- Holds one end of a camera's tilt shaft in its housing and keeps rain out. Two per robot, 300 a year.
- Distances run along the shaft from the housing's middle (mm).
- Housing: Ø54 bore, outer face at 46, four M3 threads on Ø61, of which the lower two break through into the housing. The face is rounded to a radius of 34 about the shaft.
- Bearing 6804, 20 × 32 × 7, its inboard face at 40.5; the cup must stop it moving outward.
- Shaft Ø20, with a lip seal 20 × 28 × 4 outboard of the bearing.
- A turning arm starts at 53 and sweeps over the flange screws.
- Loads: about 1.3 kN radial, 150 N axial.
- IP54.

Bearing, seal and housing bore must share one axis, so I turn the spigot and both seats in one chucking from 6061.

The bearing seat runs from 40.5 to 47.5 and ends at a shoulder where the bore drops to Ø28. The shoulder takes the outward thrust, and the flange screws pass it to the housing: 150 N over four M3. The same Ø28 bore, 5 mm long, holds the seal.

The spigot is Ø53.96 in the Ø54 bore. It carries an O-ring, 51 × 1.5, in a groove turned to Ø51.6. That leaves 1.2 mm for a 1.5 mm cord, a squeeze of 20 %.

A 4 mm flange of Ø68 matches the housing's rounded face and takes four Ø3.4 holes. The screws are M3 × 8 with button heads 1.65 mm high, which stay 1.35 mm short of the arm; a cap head of 3 mm would touch it. They go in with sealing threadlocker, as the lower two threads lead past the O-ring into the housing. Beyond it a Ø38 nose surrounds the seal and stops at 52.5, which leaves the arm 0.5 mm of running clearance and little room for water to be driven in.

The model, in CadQuery:

```python
"""Bearing cup."""

import cadquery as cq

BEARING_PRESS = 0.01  # one ring of each bearing is pressed (k5 or K7); the other slides up to a shoulder
CROWN_R = 34
CHEEK_X = 46
ARM_X = 53
TILT_BEARING = (20, 32, 7)
CUP_D, CUP_PCD, CUP_X, CUP_SCREWS = 54, 61, 40.5, 4
CLEAR = {2: 2.4, 2.5: 2.9, 3: 3.4, 4: 4.5, 5: 5.5, 6: 6.6, 8: 9}

CUP_GROOVE = (51.6, CUP_X + 2, CUP_X + 4)  # for an O-ring 51 x 1.5
CUP_LIP_X = CUP_X + TILT_BEARING[2]


def make_bearing_cup():
    """Along z, measured from the middle of the housing."""
    seat, spigot, end = TILT_BEARING[1] - BEARING_PRESS, CUP_D - 0.04, ARM_X - 0.5
    groove_d, groove_start, groove_end = CUP_GROOVE
    flange = CHEEK_X + 4
    profile = [
        (seat / 2, CUP_X + 0.4),
        (seat / 2 + 0.4, CUP_X),
        (spigot / 2 - 0.5, CUP_X),
        (spigot / 2, CUP_X + 0.5),
        (spigot / 2, groove_start),
        (groove_d / 2, groove_start),
        (groove_d / 2, groove_end),
        (spigot / 2, groove_end),
        (spigot / 2, CHEEK_X),
        (CROWN_R, CHEEK_X),
        (CROWN_R, flange - 0.5),
        (CROWN_R - 0.5, flange),
        (38 / 2, flange),
        (38 / 2, end - 0.5),
        (38 / 2 - 0.5, end),
        (28 / 2 + 0.4, end),
        (28 / 2, end - 0.4),
        (28 / 2, CUP_LIP_X),
        (seat / 2, CUP_LIP_X),
    ]
    return (
        cq.Workplane("XZ")
        .polyline(profile)
        .close()
        .revolve(360, (0, 0, 0), (0, 1, 0))
        .copyWorkplane(cq.Workplane("XY", origin=(0, 0, flange)))
        .polarArray(CUP_PCD / 2, 45, 360, CUP_SCREWS)
        .hole(CLEAR[3], 4)
    )


result = make_bearing_cup()
```
